Base plate of a small gearbox that sweeps a robot's head. Datum: the pan axis at deck level, x right, y back, z up; mm.

- Deck pilots 5 across, 1.5 high, at (±32, 26); 2.9 screws come up through them into a cover's 6 mm posts, which end at z = 10.
- Pan hub: 10 across, at (0, 0), top at z = 11. Levers round it reach z = 6.
- An arm below, flanks 17.7 either side of its centreline, swings about the pan axis. Stop it at 19 to 20°.
- Crank disc: journal 27.9 across at (0, 38), z = 8.2 to 10.3. Its pin, at 11.7 radius, points down and takes 27 N at about z = 5.
- Gear pins, 2 by 16, at (−13.4, 24.6), (0.5, 18.9), (14.6, 24.1); gear undersides at z = 10.3, 13.7, 17.1.
- Motor shaft at (17.7, 38.7) ends at z = 20; its pinion must not slip off.
- Motor bracket: underside z = 24, 2.2 screws at (−23, 43), (27, 10.5). It also holds the gear pins' top ends, and a 3 mm axle that steadies the crank disc's hub from z = 13 to 20.3.
- Cover inside: 84 wide, y = 4 to 62; open in front for x = ±15.3 up to z = 10.2, and ±7.5 up to z = 13.3.
- A 7.4 by 5.8 plug passes at (32.5, 35).
- 10,000 yearly.

One ABS moulding carries the crank disc and the three gear pins, so their centre distances come from a single tool. It is a 2 mm plate at z = 8 to 10.

The crank disc runs in a 28.2 mm hole in the plate. The crank pin, 13.7 mm out at its far side, hangs within the journal's 13.95 mm radius, so the plate needs no slot. Below the hole's lead-in, 1.5 mm of the journal bears, at z = 8.2 to 9.7. The pin's load acts 4 mm below the middle of that, and the bracket's axle steadies the disc 7.7 mm above it, so the journal takes 27 × (1 + 4 / 7.7) = 41 N. Spread over 27.9 by 1.5 mm, this gives about 1 MPa.

A tongue reaches forward to a closed cup with a 10.3 mm bore for the pan hub. The two feet stand on the deck's pilots. At 7.6 mm across they also meet the arm's flanks at 19.5°, so no separate stop is needed.

Bosses of stepped height carry the gear pins and set each gear's level. A small post ends at z = 19.8 under the pinion and keeps it on its shaft. Two taller posts carry the bracket. Rings 2 mm high locate the cover's posts.

The part in OpenSCAD (millimetres):

```openscad
// Gear plate.

$fn = 96;
eps = 0.01;

DRAFT = 0.6;
PLAY = 0.2;  // between mouldings: on faces
RUN = 0.3;   // and on the diameter of a bearing
PRESS = 0.03;
GATE_RELIEF = 0.5;  // room for a gate's vestige, where another piece lies close
PILOT = 1.85;  // mouth of the cored holes for 2.2 mm tapping screws
CLEAR = 3.2;   // for 2.9 mm screws
PIN_FLOOR = 1;
PLUG_WAY = [8, 6.4];
CAP_X = 44;
CAP_FRONT = 2;
CAP_SIDE = 41;
CAP_BACK = 64;
CAP_H = 44;
CAP_SCREWS = [for (x = [-32, 32]) [x, 26]];
PLATE_INSET = 2.4;  // the gear plate's rim, from the cap's outside
// the gear plate stands on pilots of the deck, the cap in rings of the plate
PLATE_FOOT = 7.6;
CAP_BOSS = 6.6;
PILOT_D = 5;
PILOT_H = 1.5;
PAN_LEAD = [32.5, 35];
LEVER_Z = [3, 6];
PLATE_Z = [8, 10];
BRACKET_Z = [24, 26];
ADAPTER_HUB = 10;
LEVER_EYE = 15;
CRANK = [0, 38];
CRANK_JOURNAL = 27.9;
PAN_MODULE = 0.5;
PAN_TEETH = [12, 48, 64];
PAN_LAYOUT = [225, -22, 20, 78];
PAN_LEVELS = [10.3, 13.7, 17.1];
PAN_PIN = 2;
PAN_PIN_Z = [7.6, 9, 9];
BRACKET_SCREWS = [[-23, 43], [27, 10.5]];
MOTOR_300 = [24.4, 12.3, 6.2, 1.5, 2, 6, 2, 16];

function polar(r, angle, centre = [0, 0]) = centre + r * [cos(angle), sin(angle)];

// The axes of a train, from its output gear to its motor.
function gear_centres(first, m, teeth, layout, k = 0) =
    k == len(layout) ? [first] :
    concat([first], gear_centres(
        polar(m * (teeth[0] + (k > 0 ? teeth[1] : teeth[2])) / 2, layout[k], first),
        m, teeth, layout, k + 1));

PAN_AXES = gear_centres(CRANK, PAN_MODULE, PAN_TEETH, PAN_LAYOUT);

low = PLATE_Z[0];
high = PLATE_Z[1];
seat = CAP_BOSS + 0.1 - 2 * (CAP_H - 2 - high) * tan(DRAFT);

module plug_way(at, angle = 0) {
    r = 0.5;
    translate(at) rotate(angle)
        offset(r = r) square(PLUG_WAY - [2 * r, 2 * r], center = true);
}

// Round bosses from level start to level end; they narrow by the draft on their way.
module bosses(places, d, start, end, draft = DRAFT) {
    h = abs(end - start);
    for (p = places)
        translate([p[0], p[1], start])
            rotate([end < start ? 180 : 0, 0, 0])
                cylinder(h = h, r1 = d / 2, r2 = d / 2 - h * tan(draft));
}

// Round holes from their mouth to level end; they narrow by the draft on their way.
module holes(places, d, mouth, end, draft = 0) {
    out = end < mouth ? eps : -eps;
    bosses(places, d + 2 * eps * tan(draft), mouth + out, end, draft);
}

// A chamfer in the mouth of holes that run from level toward +Z (1) or -Z (-1).
module lead_ins(places, d, level, toward, size = 0.3) {
    holes(places, d + 2 * size, level, level + toward * (size + 0.1), 45);
}

module cap_outline(inset) {
    x = CAP_X - inset;
    front = CAP_FRONT + inset;
    back = CAP_BACK - inset;
    rise = back - (CAP_SIDE - 0.55 * inset);
    arc_r = (x * x + rise * rise) / (2 * rise);
    corner = max(3 - inset, 1.6);
    offset(r = corner) offset(delta = -corner)
        intersection() {
            translate([-x, front]) square([2 * x, back - front + 1]);
            translate([0, back - arc_r]) circle(r = arc_r, $fn = 360);
        }
}

module plate_outline() {
    intersection() {
        cap_outline(PLATE_INSET);
        // a flat for the gate
        translate([-CAP_X, 0])
            square([2 * CAP_X, CAP_BACK - PLATE_INSET - GATE_RELIEF]);
    }
    // the tongue around the lever's hub
    hull() {
        for (x = [-0.6, 0.6])
            translate([x, -0.1]) circle(r = 7.4);
        translate([-8, 0]) translate([0, -0.1]) square([16, 8.1]);
    }
}

difference() {
    union() {
        translate([0, 0, low]) linear_extrude(height = high - low) plate_outline();
        for (end = [LEVER_Z[1] + PLAY, high + 3])
            bosses([[0, 0]], LEVER_EYE - 1, low, end);
        bosses(CAP_SCREWS, PLATE_FOOT, low, 0);
        bosses(CAP_SCREWS, seat + 2.6, high, high + 2, 0);
        bosses([PAN_AXES[1]], 4.6, low, PAN_PIN_Z[0] - PIN_FLOOR, 0);
        for (i = [0 : 2])
            bosses([PAN_AXES[i + 1]], 4.2, high, PAN_LEVELS[i] - 0.1);
        // keeps the pinion on its shaft
        bosses([polar(2.3, 0, PAN_AXES[4])], 3, high, BRACKET_Z[1] - MOTOR_300[5] - PLAY);
        bosses(BRACKET_SCREWS, 4.8, high, BRACKET_Z[0]);
    }

    // lever hub
    holes([[0, 0]], ADAPTER_HUB + RUN, LEVER_Z[1], high + 1.4, DRAFT);
    lead_ins([[0, 0]], ADAPTER_HUB + RUN, LEVER_Z[1] + PLAY, 1);

    // crank bearing
    holes([CRANK], CRANK_JOURNAL + RUN, low, high + eps);
    lead_ins([CRANK], CRANK_JOURNAL + RUN, high, -1);

    // feet, and the rings that take the cap's bosses
    holes(CAP_SCREWS, PILOT_D + 0.1, 0, PILOT_H + PLAY, 5);
    holes(CAP_SCREWS, CLEAR + PLAY, 0, high + eps, DRAFT);
    holes(CAP_SCREWS, seat + 4 * tan(10), high + 2, high, 10);

    // gear pins
    for (i = [0 : 2]) {
        holes([PAN_AXES[i + 1]], PAN_PIN - PRESS, PAN_LEVELS[i], PAN_PIN_Z[i]);
        lead_ins([PAN_AXES[i + 1]], PAN_PIN - PRESS, PAN_LEVELS[i] - 0.1, -1);
    }

    // bracket screws
    holes(BRACKET_SCREWS, PILOT, BRACKET_Z[0], BRACKET_Z[0] - 10, DRAFT);

    // way for the plug of the lead
    translate([0, 0, low - eps])
        linear_extrude(height = high - low + 2 * eps) plug_way(PAN_LEAD, 90);
}
```
